- Housing of an air slide; 3,000 a year.
- Datum: x from rear face, y from centreline, z from base. Front face x 87.
- Two 16 mm pistons, y ±12.5, z 9.5; inserted from the rear; seals work from x 20.6 to 53.4.
- Cover rings, 17 × 1 internal: inner faces x 2.6 and 83.4.
- Rod-end bushes, 16 mm: enter the front mouths as far as x 85.3.
- Two rails, 9 wide: y ±15, underside z 23, M3 at x 17, 37, 57, 77.
- Host, base: M6 below or M5 screws from above, x 19 and 67, y 0; 5 mm pins, same x, y −24.
- Host, rear: M5, y 0 and −25.5, z 5 and 17.
- M5 ports, −y flank, x 12 and 62.5, z 9.5, each feeding both bores.
- Bracket, 12 wide, −y flank, x 78: M5, z 5 and 16.5.
- Two 4 mm round switches, +y flank.
- Proof 1.2 MPa; stops: 800 N on front face, slide in; 800 N shared by the two front cover rings, slide out.

The section is nearly constant, and 3,000 a year is 261 m of profile, so I extrude 6061-T6 with bores and switch grooves in the die and mill the rest. The bores are honed and hard anodised for the seals.

The body is 23.7 high. Rail seats 0.7 deep use their inner walls as datums. The M3 holes are flat-bottomed and 4.5 deep, which leaves 1.1 mm over the bores. Each bore end opens to 17 mm through a 30° cone that leads the seals in.

One 3.3 mm drilling per port reaches both bores, so no plugs are needed. The front one leans 4° to the rear; straight, it would cut the M6 thread at x 67. The rear one opens into ramped scallops, because piston seals pass it during assembly. The host's M5 heads sink into 10.5 mm counterbores between the bores, below the top face.

The part in CadQuery (millimetres):

```python
"""Body."""

import math
import cadquery as cq

PITCH = {3: 0.5, 4: 0.7, 5: 0.8, 6: 1.0}  # ISO 261 coarse threads
DRILL_POINT = 140
EDGE = 0.3  # broken edges and the mouths of holes
RUN_OUT = 1.5  # drilled depth under a blind thread
REAM_STOCK, REAM_RUN_OUT = 0.2, 0.6
SLIP = 0.02
WIDTH = 62
BODY_L = 87
BODY_H = 23.7
BODY_CORNER = 0.4
BORE_D, BORE_Y, BORE_Z = 16, 12.5, 9.5
MOUTH_D = 17  # takes a DIN 472 ring
REAR_MOUTH_L = 3.8
FRONT_MOUTH_L = 7  # ends before the front rail screws
BORE_LEAD_ANGLE = 30  # one cone from mouth to bore leads the seals in and seats the cover
REAR_RING_LAND, RING_GROOVE_D, RING_GROOVE_W = 1.5, 17.8, 1.1  # DIN 472, 17 x 1
FRONT_RING_LAND = 2.5  # keeps the front rings clear of the rod-end bushes
RELIEF_Y, RELIEF_W, RELIEF_DEPTH = 12, 12, 0.2  # two reliefs along the base
SWITCH_D, SWITCH_SLIT, SWITCH_INSET, SWITCH_PITCH = 4.4, 3.2, 3.5, 6  # grooves for 4 mm round switches
SWITCH_LEAD = 0.5
RAIL_SEAT_W, RAIL_SEAT_DEPTH = 10, 0.7  # the inner wall is the rail's datum
PORT_M, PORT_DEPTH, PORT_X, PORT_PITCH = 5, 5.5, 12, 50.5  # M5 x 0.8 air ports
AIR_D = 3.3  # from each port's floor through both bores; no finer drill reaches the far one
AIR_LEAN = 4  # the front drilling leans to the rear, and passes the base thread with 1.8 of wall
SCALLOP_D, SCALLOP_DEPTH, SCALLOP_W, SCALLOP_ANGLE = 14, 0.6, 3.8, 20  # sink the rear drilling's edges below the piston seal
BASE_M, BASE_DEPTH, BASE_X, HOLE_PITCH = 6, 10, 19, 48
BASE_CBORE_D, BASE_CBORE_DEPTH = 10.5, 7  # for ISO 4762 M5 screws from above
DOWEL_D, DOWEL_DEPTH, DOWEL_SLOT_L = 5, 4, 6  # a slip fit on ISO 8734 pins, 5 m6
BASE_DRILL_D = 5.1  # takes the M6 tap, and passes an M5 screw
BASE_DOWEL_Y = -24
REAR_M, REAR_DEPTH, REAR_YS, REAR_ZS = 5, 7, (0, -25.5), (5, 17)
BRACKET_X, BRACKET_W, BRACKET_DEPTH, BRACKET_ZS = 78, 12, 1, (5, 16.5)  # seat of the stroke adjuster
STOPPER_M, BRACKET_THREAD = 5, 6
DIMPLE_D = 1.2
BRACKET_DIMPLE = (74.5, 10.8)
RAIL_Y = 15
RAIL_W = 9
RAIL_HOLE_X = 17
RAIL_PITCH, RAIL_HOLES = 20, 4  # the guide's standard pitch
GUIDE_M = 3
RAIL_THREAD, RAIL_DRILL = 3.75, 4.5  # flat-bottomed, 1.1 over the bores
SIDES = (1, -1)  # switch side, port side
RAIL_Z = BODY_H - RAIL_SEAT_DEPTH
RAIL_SEAT_Y = RAIL_Y - RAIL_W / 2 + RAIL_SEAT_W / 2
PORT_XS = (PORT_X, PORT_X + PORT_PITCH)
PORT_FLOOR = PORT_DEPTH + RUN_OUT
AIR_ENTRY_X = PORT_XS[1] + PORT_FLOOR / 2 * math.tan(math.radians(AIR_LEAN))  # it crosses the port's axis at half depth
SCALLOPS = ((-BORE_Y, -1), (-BORE_Y, 1), (BORE_Y, -1))  # the bore, and the side on which the drilling enters it
SCALLOP_OUT = (BORE_D - SCALLOP_D) / 2 + SCALLOP_DEPTH
SCALLOP_RAMP = SCALLOP_OUT / math.tan(math.radians(SCALLOP_ANGLE))
SCALLOP_PATH = [(PORT_X + way * (SCALLOP_W / 2 + run), out) for way, run, out in ((-1, SCALLOP_RAMP, 0), (-1, 0, SCALLOP_OUT), (1, 0, SCALLOP_OUT), (1, SCALLOP_RAMP, 0))]
BASE_XS = (BASE_X, BASE_X + HOLE_PITCH)
RAIL_XS = tuple(RAIL_HOLE_X + k * RAIL_PITCH for k in range(RAIL_HOLES))
RAIL_SCREWS = [(x, s * RAIL_Y) for s in SIDES for x in RAIL_XS]
BORE_LEAD_L = (MOUTH_D - BORE_D) / 2 / math.tan(math.radians(BORE_LEAD_ANGLE))
BASE_DOWEL_FIT = SLIP  # plugged while the body is hard anodised


def point_length(d):
    return d / 2 / math.tan(math.radians(DRILL_POINT / 2))


def turned(profile):
    """Cutter for cutEach, from (radius, z) points; it opens at z = 0 and runs down."""
    cutter = cq.Workplane("XZ").polyline(profile).close().revolve().val()
    return lambda loc: cutter.moved(loc)


def stepped_hole(d, depth, drill_d, drill_depth):
    return turned([
        (0, 0),
        (d / 2 + EDGE, 0),
        (d / 2, -EDGE),
        (d / 2, -depth),
        (drill_d / 2, -depth),
        (drill_d / 2, -drill_depth),
        (0, -drill_depth - point_length(drill_d)),
    ])


def tapped_hole(m, depth):
    return stepped_hole(m, depth, m - PITCH[m], depth + RUN_OUT)


def reamed_hole(d, fit, depth):
    return stepped_hole(d + fit, depth, d - REAM_STOCK, depth + REAM_RUN_OUT)


def dimple():
    return turned([(0, 0), (DIMPLE_D / 2, 0), (0, -DIMPLE_D / 2)])


def bore_end(mouth, land):
    """Corners (radius, depth) of a bore's mouth, ring groove and lead-in."""
    return [
        (MOUTH_D / 2 + EDGE, 0),
        (MOUTH_D / 2, EDGE),
        (MOUTH_D / 2, land),
        (RING_GROOVE_D / 2, land),
        (RING_GROOVE_D / 2, land + RING_GROOVE_W),
        (MOUTH_D / 2, land + RING_GROOVE_W),
        (MOUTH_D / 2, mouth),
        (BORE_D / 2, mouth + BORE_LEAD_L),
    ]


def port_flank(depth=0):
    return cq.Workplane("XZ", origin=(0, depth - WIDTH / 2, 0))


body = (
    cq.Workplane("XY")
    .box(BODY_L, WIDTH, BODY_H, centered=(False, True, False))
    .edges("|X").chamfer(BODY_CORNER)
    .faces("<X or >X").edges().chamfer(EDGE)
)

# What the extrusion die leaves out of the body: switch grooves and base reliefs
switch_zs = [BORE_Z + s * SWITCH_PITCH / 2 for s in SIDES]
body = (
    body.copyWorkplane(cq.Workplane("YZ"))
    .pushPoints([(WIDTH / 2 - SWITCH_INSET, z) for z in switch_zs])
    .circle(SWITCH_D / 2).cutBlind(BODY_L)
    .pushPoints([(WIDTH / 2, z) for z in switch_zs])
    .rect(2 * SWITCH_INSET, SWITCH_SLIT).cutBlind(BODY_L)
    .pushPoints([(WIDTH / 2, z) for z in switch_zs])
    .polygon(4, SWITCH_SLIT + 2 * SWITCH_LEAD).cutBlind(BODY_L)
    .pushPoints([(s * RELIEF_Y, 0) for s in SIDES])
    .rect(RELIEF_W, 2 * RELIEF_DEPTH).cutBlind(BODY_L)
)

# Two bores, each end with a mouth, a lead-in and a ring groove
rear_end = [(r, -depth) for r, depth in bore_end(REAR_MOUTH_L, REAR_RING_LAND)]
front_end = [(r, depth - BODY_L) for r, depth in reversed(bore_end(FRONT_MOUTH_L, FRONT_RING_LAND))]
body = (
    body.copyWorkplane(cq.Workplane("ZY"))
    .pushPoints([(BORE_Z, s * BORE_Y) for s in SIDES])
    .cutEach(turned([(0, 0), *rear_end, *front_end, (0, -BODY_L)]), True)
)

# The pistons go in from the rear: a scallop with two ramps at each opening of the rear drilling
for y, side in SCALLOPS:
    sections = [
        cq.Wire.makeCircle(SCALLOP_D / 2, cq.Vector(x, y + side * out, BORE_Z), cq.Vector(1, 0, 0))
        for x, out in SCALLOP_PATH
    ]
    body = body.cut(cq.Workplane(obj=cq.Solid.makeLoft(sections, True)))

# Top: rail seats, rail threads, counterbores of the base holes
body = (
    body.copyWorkplane(cq.Workplane("XY", origin=(0, 0, RAIL_Z)))
    .pushPoints([(BODY_L / 2, s * RAIL_SEAT_Y) for s in SIDES])
    .rect(BODY_L, RAIL_SEAT_W).cutBlind(RAIL_SEAT_DEPTH)
    .pushPoints(RAIL_SCREWS).hole(GUIDE_M - PITCH[GUIDE_M], RAIL_DRILL)
    .pushPoints(RAIL_SCREWS).hole(GUIDE_M, RAIL_THREAD)
)
body = (
    body.copyWorkplane(cq.Workplane("XY", origin=(0, 0, BODY_H)))
    .pushPoints([(x, 0) for x in BASE_XS])
    .cskHole(BASE_CBORE_D, BASE_CBORE_D + 2 * EDGE, 90, BASE_CBORE_DEPTH)
    .pushPoints([(x, 0) for x in BASE_XS])
    .hole(BASE_DRILL_D, BODY_H)
)

# Base: mounting threads, dowel hole and dowel slot
body = (
    body.copyWorkplane(cq.Workplane("YX"))
    .pushPoints([(0, x) for x in BASE_XS])
    .cskHole(BASE_M, BASE_M + 2 * EDGE, 90, BASE_DEPTH)
    .pushPoints([(BASE_DOWEL_Y, BASE_XS[1])])
    .cutEach(reamed_hole(DOWEL_D, BASE_DOWEL_FIT, DOWEL_DEPTH), True)
)
body = (
    body.copyWorkplane(cq.Workplane("XY"))
    .pushPoints([(BASE_XS[0], BASE_DOWEL_Y)])
    .slot2D(DOWEL_SLOT_L, DOWEL_D + BASE_DOWEL_FIT)
    .cutBlind(DOWEL_DEPTH)
)

# Rear face: four mounting threads
body = (
    body.copyWorkplane(cq.Workplane("ZY"))
    .pushPoints([(z, y) for y in REAR_YS for z in REAR_ZS])
    .cutEach(tapped_hole(REAR_M, REAR_DEPTH), True)
)

# Port flank: ports with their drillings, and the adjuster's seat
lean = math.radians(AIR_LEAN)
air_entry = cq.Plane(
    origin=(AIR_ENTRY_X, -WIDTH / 2, BORE_Z),
    xDir=(0, 0, 1),
    normal=(math.sin(lean), -math.cos(lean), 0),
)
body = (
    body.copyWorkplane(port_flank())
    .pushPoints([(x, BORE_Z) for x in PORT_XS])
    .cutEach(tapped_hole(PORT_M, PORT_DEPTH), True)
    .pushPoints([(PORT_X, BORE_Z)])
    .hole(AIR_D, WIDTH / 2 + BORE_Y)
    .copyWorkplane(cq.Workplane(air_entry))
    .pushPoints([(0, 0)])
    .hole(AIR_D, WIDTH / 2 + BORE_Y)
)
body = (
    body.copyWorkplane(port_flank(BRACKET_DEPTH))
    .pushPoints([(BRACKET_X, BODY_H / 2)])
    .rect(BRACKET_W, BODY_H).cutBlind(2 * BRACKET_DEPTH)
    .pushPoints([(BRACKET_X, z) for z in BRACKET_ZS])
    .cutEach(tapped_hole(STOPPER_M, BRACKET_THREAD), True)
    .pushPoints([BRACKET_DIMPLE])
    .cutEach(dimple(), True)
)

result = body
```
